Wires pass through the middle of a robot joint, and a tube must keep them off the motor shaft that spins round it at 2,020 rpm. Heights are from the tube's lower end, which stands on a shoulder in the output flange. From 0 to 8.5 mm the flange's 18 mm bore holds it firmly. A grease seal for an 18 mm shaft runs on it at 10.5 to 13.5 mm, and a PTFE-lined bush of 18 mm bore steadies it at 96.5 to 104.5 mm. An encoder disc bored to 17.97 mm is clamped on at 129.4 to 133.4 mm, level with the top. The shaft's bore is 19 mm. A nylon grommet, 15.7 mm outside and 14.8 mm inside, reaches into the tube's bore at each end and keeps the wires off the edge. The wires need at least 14 mm clear, and the tube goes in from below, through seal and bush. Yearly need: 8,000.

Between a 19 mm spinning bore and 14 mm of wires there is room for a thin tube only. I turn it from 304 stainless tube with a 16 mm bore, which leaves a wall of about 1 mm, and grind the outside. Stainless does not rust under the seal, but bare it is too soft for the lip, which rubs at 1.9 m/s: 304 has about 200 HV, and a seal's track wants 45 HRC, about 450 HV. The lip would wear a groove and let grease past. So the 17.95 mm length gets a hard skin: it is ground to 17.85 mm, hard-chromed and ground back to 17.95 mm, which leaves 0.05 mm of chrome at about 900 HV. The press fit and the bore are masked.

The outside has two diameters. The lowest 8.5 mm is 18.04 mm and is pressed into the flange. The rest is 17.95 mm, which gives the bush 0.05 mm of play, lets the encoder disc slide on and clears the shaft by half a millimetre all round.

The tube enters seal and bush blind, so its top millimetre is a cone, at 24° to the axis, that opens the lip instead of cutting it. It is chromed with the track and then polished, because chrome grows rough at an edge. A smaller cone at the lower end starts the press fit. Tumbling takes off the burrs before grinding.

The part in build123d (millimetres):

```python
"""Large cable tube. Its lower end, from which the brief measures, lies at z = -5.5."""

from math import radians, tan
from build123d import *

PITCH = {2: 0.4, 3: 0.5, 4: 0.7, 5: 0.8, 6: 1, 8: 1.25, 12: 1.75, 16: 1.5}
TIGHT = 0.04
FLANK = 30
LAND_GAP = 0.15
CORD_ROOM = 0.5
BOARD_LIFT = 19.5
BOARD = 1.6
SPRING = 1.5
SPRING_LIP = 1.5
TUBE_SEAL = 3
HUB_AT = 4.5
LINING_WIDE = 3.6
READ_HEAD = 0.9
READ_GAP = 0.4
ENCODER = 4
BUSH_PLAY = 0.05
TUBE_LEAD = 0.45
PIN_D = 5
BRIDGE_LIFT = 8


class Size:
    """The sizes of a joint module. z runs from the housing's output face toward the cap; the port points along x."""

    def __init__(self, **sizes):
        vars(self).update(sizes)
        self.given = sizes
        self.half, self.room_r, self.port_r, self.barrel_r = self.seam / 2, self.r - self.wall, self.r - 0.5, self.r - 0.2
        self.floor_top = self.gear_top + 1.5 + self.wall
        self.stator_z = self.floor_top + 2
        self.deck = self.stator_z + self.motor_long + 3
        self.sleeve_r = self.stator_r + 4
        self.front_bearing = self.floor_top - self.bearing_w
        self.rear_bearing = self.deck + HUB_AT - self.bearing_w
        self.seal_top = self.front_bearing - SPRING - SPRING_LIP
        self.boss_z = self.seal_top - self.input_seal[1] - 0.5
        self.shaft_z, self.generator_top = self.spline_z + 2 + TUBE_SEAL + 0.2, self.spline_top + TUBE_SEAL
        self.board_z = self.deck + BOARD_LIFT
        self.board_r = self.room_r - 2
        self.ledge_r = self.stator_r + 4  # middle of the ring that carries the board
        self.pillar_r = self.room_r - 4
        self.pin_r = self.star_r + PIN_D / 2
        self.lead_r = self.stator_r - 3.2 if self.star_r + 8 > self.stator_r - 7 else self.stator_r - 7
        self.seat_d, self.hub_d = self.journal - 1, self.journal + 3
        self.tube_z = (-self.half if self.clamped else -self.seam) + 1.5
        self.lining_r, self.track_d = self.hub_d / 2 + LINING_WIDE, self.tube_d - BUSH_PLAY
        self.tube_top = self.board_z + BOARD + READ_HEAD + READ_GAP + ENCODER
        self.bridge_z = self.board_z + BOARD + BRIDGE_LIFT
        if self.clamped:
            self.face, self.teeth_r = self.half - LAND_GAP, self.o_ring / 2 + self.cord + CORD_ROOM
            self.neck = self.half - self.land - (self.rim_r - self.neck_r) * tan(radians(FLANK))


LARGE = Size(
    name="Large", r=75.5, wall=4.5, seam=14, rise=81.7, port=80.3, crown=88, rim=54, slant=17, corner=10, blend=4, cap_screws=(30, 90, 150, 210, 270, 330), pillars=(55, 50, 45, 45, 50, 55),
    clamped=True, rim_r=63, neck_r=59, bore_r=51.5, o_ring=105, cord=2.5, land=2.6, tooth=1.4, key_tooth=1.8, clamp_m=5, clamp_seat=9, clamp_screw=20,
    gear=32, gear_r=71, race_r=58, spline_r=55, flex_r=40.5, spline_z=3, spline_top=19, race_top=40, gear_top=43.5, bulkhead_top=55, seal_w=7,
    gear_m=5, gear_first=15, gear_pitch_r=66, gear_screw=35, flange_pitch_r=48,
    stator_r=50, gap_r=31, motor_long=47, journal=25, bearing=6805, bearing_d=37, bearing_w=7, input_seal=(35, 4), plate_screws=(120, 300),
    tube_d=18, star_r=32, star_ring=19.5, star_root=6, star_fillet=5, brake_newtons=400, disc_d=34, head="iC-MU150", head_r=13.5, wires_d=3.5,
    socket_r=40, plugs=("VH", "VH", "VH"), bus_amps=10, leads="UUVVWW", lead_awg=18, lead_hole=9, lead_long=100, tie_long=55, arch_long=65,
)
LOW = (Align.CENTER, Align.CENTER, Align.MIN)
CUT = Mode.SUBTRACT


def outline(points):
    """A closed outline; a third number rounds that corner."""
    with BuildSketch() as sketch:
        with BuildLine():
            Polyline(*[p[:2] for p in points], close=True)
        make_face()
        for p in points:
            if len(p) > 2:
                fillet(sketch.vertices().sort_by_distance((p[0], p[1], 0))[0], p[2])
    return sketch.sketch


def section(points):
    """A half section (radius, z) to revolve."""
    return Plane.XZ * outline(points)


def tap_drill(h):
    """Diameter and depth of the hole under a blind thread."""
    return h.d - PITCH[h.d], h.depth + 2 * PITCH[h.d]


def drill(holes):
    for h in holes:
        with Locations(*[Plane(at, z_dir=way).location for at, way in h.places]):
            if h.kind == "sink":
                Cone(h.d / 2, 0, h.d / 2, align=LOW, mode=CUT)
            else:
                Cylinder(h.d / 2, h.depth, align=LOW, mode=CUT)
            if h.kind == "tap":
                Cylinder(tap_drill(h)[0] / 2, tap_drill(h)[1], align=LOW, mode=CUT)


def cable_tube_seats(j):
    """Ground: the press fit in the output flange; the track of seal, bush and encoder ring, measured over its 0.05 of hard chrome."""
    return [(j.tube_d + TIGHT, j.tube_z, j.spline_z), (j.track_d, j.spline_z, j.tube_top)]


def cable_tube_section(j, stock=0):
    """A cone at 24 degrees to the axis leads its top through the seal's lip and into the bush; a smaller one starts it in the flange."""
    (seat, track), bore = (d / 2 + stock for d, _, _ in cable_tube_seats(j)), j.tube_d / 2 - 1
    return [(bore, j.tube_z), (seat - stock - 0.3, j.tube_z), (seat, j.tube_z + (0.3 + stock) / TUBE_LEAD), (seat, j.spline_z), (track, j.spline_z),
            (track, j.tube_top - 1 - stock / TUBE_LEAD), (track - stock - TUBE_LEAD, j.tube_top), (bore, j.tube_top)]


points = cable_tube_section(LARGE)
holes = ()

with BuildPart() as piece:
    revolve(section(points), Axis.Z)
    drill(holes)

result = piece.part
```
